The last gear of a small travel drive must turn freely on its shaft until a sliding sleeve locks it.

- It meshes with a pinion of 24 teeth, module 2, 20 mm wide, at a centre distance of 66 mm. The ratio is 1.75.
- It sits on a flanged bronze bush with an outside diameter of 37.03 mm and 18 mm of length.
- The sleeve has four dogs at 90°, each 12 mm wide and reaching from 25 to 32.5 mm in radius. They enter one face by 4 mm, pushed by a spring, while the gear may be creeping round.
- Torque: 90 Nm at the drive's peak, 120 Nm when the brake closes.
- Runs in gear oil; 120 a year.

A ratio of 1.75 on 24 teeth gives 42 teeth, and module 2 then gives the 66 mm centre distance. The gear is 18 wide, as long as its bush and just inside the pinion's 20. At the brake's 120 Nm the teeth carry 2.9 kN, about 200 MPa at the root by Lewis's formula.

The dogs drop into four pockets, 15 mm long, 15 mm wide in the middle and 4 deep. They are 3 mm wider than the dogs, so a dog has time to fall right in while the gear creeps. Between parallel sides, a dog that has taken up the 1.5 mm of play on its side stands 2.7° askew and bears on its outer edge alone, with 0.95 kN on a line 4 mm long under the brake, which bruises it. So both sides of each pocket lean 3°: it widens outward from 14.2 to 15.8 mm, and is 15 mm wide at 28.5 mm radius. The dogs then lie flat, and under the brake's 120 Nm each of the four presses with 1.05 kN on 30 mm², or 35 MPa. The pockets leave 2.5 mm to the bore and about 3 mm to the tooth roots, but 14 mm of the width behind them stays whole.

Teeth and pocket edges both take knocks, so the steel is 16MnCr5, case hardened after hobbing and milling. The 37 mm bore is ground last.

The part in CadQuery (millimetres):

```python
"""Clutch gear."""

from math import acos, cos, degrees, pi, radians, sin, tan
import cadquery as cq


def polar(r, angle):
    return (r * cos(radians(angle)), r * sin(radians(angle)))


SPUR_M = 2
GEAR_Z = 42
BACKLASH = 0.1
GEAR_W = 18
GEAR_BORE = 37
EDGE = 0.5
DOGS = 4
DOG_BITE = 4
DOG_R = 28.5
DOG_POCKET = (15, 15, 3.2)  # along the radius, across it in the middle, corner
DOG_LEAN = 3  # degrees, of each side: a dog that has taken up its play lies flat on it


def gear_outline(module, teeth, tip_d, backlash):
    """Involute teeth of 20 degrees, the first one on +x."""
    pitch_r = module * teeth / 2
    pressure = radians(20)
    base_r, root_r = pitch_r * cos(pressure), pitch_r - 1.25 * module
    at_base = pi / teeth / 2 - backlash / pitch_r / 2 + tan(pressure) - pressure
    radii = [root_r + (tip_d / 2 - root_r) * (k / 4) ** 1.5 for k in range(5)]
    flank = [(r, degrees(at_base - tan(acos(base_r / r)) + acos(base_r / r))) for r in radii]
    foot, step = flank[0][1], 360 / teeth
    outline = cq.Workplane("XY").moveTo(*polar(root_r, -foot))
    for a in (k * step for k in range(teeth)):
        outline = (
            outline
            .spline([polar(r, a - half) for r, half in flank[1:]], includeCurrent=True)
            .threePointArc(polar(tip_d / 2, a), polar(tip_d / 2, a + flank[-1][1]))
            .spline([polar(r, a + half) for r, half in flank[-2::-1]], includeCurrent=True)
            .threePointArc(polar(root_r, a + step / 2), polar(root_r, a + step - foot))
        )
    return outline.close()


def dog_pockets():
    """Each one widens outward."""
    length, width, corner = DOG_POCKET
    spread = length / 2 * tan(radians(DOG_LEAN))
    side = [(-length / 2, width / 2 - spread), (length / 2, width / 2 + spread)]
    points = [(x, -y) for x, y in side] + side[::-1]
    return (
        cq.Sketch()
        .parray(DOG_R, 0, 360, DOGS)
        .polygon(points + points[:1])
        .reset()
        .vertices()
        .fillet(corner)
    )


gear = (
    gear_outline(SPUR_M, GEAR_Z, SPUR_M * (GEAR_Z + 2), BACKLASH)
    .extrude(GEAR_W)
    .faces(">Z")
    .workplane(origin=(0, 0, 0))
    .hole(GEAR_BORE)
    .faces("<Z")
    .edges(cq.selectors.RadiusNthSelector(0))
    .chamfer(EDGE)
)
pockets = (
    cq.Workplane("XY", origin=(0, 0, GEAR_W))
    .placeSketch(dog_pockets())
    .extrude(-DOG_BITE)
)

result = gear.cut(pockets)
```
